- 230,000 a year, 46 a motor. The sheets form the two toothed rotor cores of a stepper motor, 23 to a core.
- Step: 1.8 degrees, a quarter of a tooth pitch.
- Stator: honed bore 47.14 mm, teeth 1.2 mm wide. The rotor can lie up to 0.05 mm off the bore's centre and must not touch.
- Shaft: knurled seat 24.06 mm across, with one straight keyway, 4 mm wide, its floor at radius 10.6 mm. Both cores use this keyway.
- The teeth of one core must stand half a pitch from those of the other.
- A magnet ring, 45 mm outside and 24.5 mm inside, lies between the cores and must not reach the gaps between the teeth.
- Torque: 1.25 N m a core, reversing. Flux changes at up to 1,775 Hz.

A 1.8 degree step means a 7.2 degree pitch, so the sheet has 50 teeth. They are 1.2 mm wide, like the stator's. The round gaps between them end at about 45.2 mm across, just outside the 45 mm magnet.

One sheet serves both cores. The tab in its bore sits a quarter of a pitch off the teeth, so turning one core over moves its teeth by half a pitch on the same keyway. Two different sheets would need a second die.

The tab is 3.96 mm wide and reaches in to radius 10.8 mm, clear of the keyway's floor. The 24 mm bore gives 0.06 mm of press on the knurl.

The sheet is 0.5 mm electrical steel, stamped progressively, which limits eddy currents. Five half-sheared pegs at radius 18 mm lock the stack. The teeth are ground to 47 mm on the shaft, which leaves a gap of 0.07 mm against the 0.05 mm of possible offset. The sheet is stamped 47.16 mm across, because one stamped at 47 mm would have no stock for grinding; this leaves 0.08 mm on the radius. The gaps are centred on the ground size, so the teeth are 1.2 mm wide once they are ground.

The model, in CadQuery:

```python
"""Rotor lamination."""

import math
import cadquery as cq

SHEET_T = 0.5
ROTOR_D, GRIND_STOCK = 47, 0.08  # as ground on the shaft, and the stock for it on the radius
TOOTH_W = 1.2
PEG_D, PEG_H = 2.5, 0.25  # half-sheared pegs interlock the sheets
ROTOR_TEETH = 50
CORE_BORE = 24
ROTOR_PEG_R, ROTOR_PEGS = 18, 5
TAB_W = 3.96
TAB_TIP = 10.8
TAB_R = 0.3
TOOTH_STEP = 360 / ROTOR_TEETH
GAP_D = math.pi * ROTOR_D / ROTOR_TEETH - TOOTH_W


def polar(radius, angle):
    return radius * math.cos(math.radians(angle)), radius * math.sin(math.radians(angle))


CORE_PEGS = [polar(ROTOR_PEG_R, 360 / ROTOR_PEGS * k) for k in range(ROTOR_PEGS)]
TOOTH_GAPS = [polar(ROTOR_D / 2, 90 + TOOTH_STEP * (k + 1 / 4)) for k in range(ROTOR_TEETH)]


def interlock(sheet, pegs):
    """A lamination with its half-sheared pegs: a pit below each, which takes the peg of the sheet before."""
    return (
        sheet.pushPoints(pegs)
        .circle(PEG_D / 2)
        .extrude(SHEET_T + PEG_H)
        .pushPoints(pegs)
        .circle(PEG_D / 2)
        .cutBlind(PEG_H)
    )


def core_bore():
    tab = (
        cq.Workplane("XY")
        .box(TAB_W, CORE_BORE, SHEET_T, centered=(True, False, False))
        .edges("|Z")
        .fillet(TAB_R)
        .translate((0, TAB_TIP, 0))
    )
    return cq.Workplane("XY").circle(CORE_BORE / 2).extrude(SHEET_T).cut(tab)


sheet = (
    cq.Workplane("XY")
    .circle(ROTOR_D / 2 + GRIND_STOCK)  # as stamped
    .extrude(SHEET_T)
    .cut(core_bore())
    .pushPoints(TOOTH_GAPS)
    .circle(GAP_D / 2)
    .cutBlind(SHEET_T)
)

result = interlock(sheet, CORE_PEGS)
```
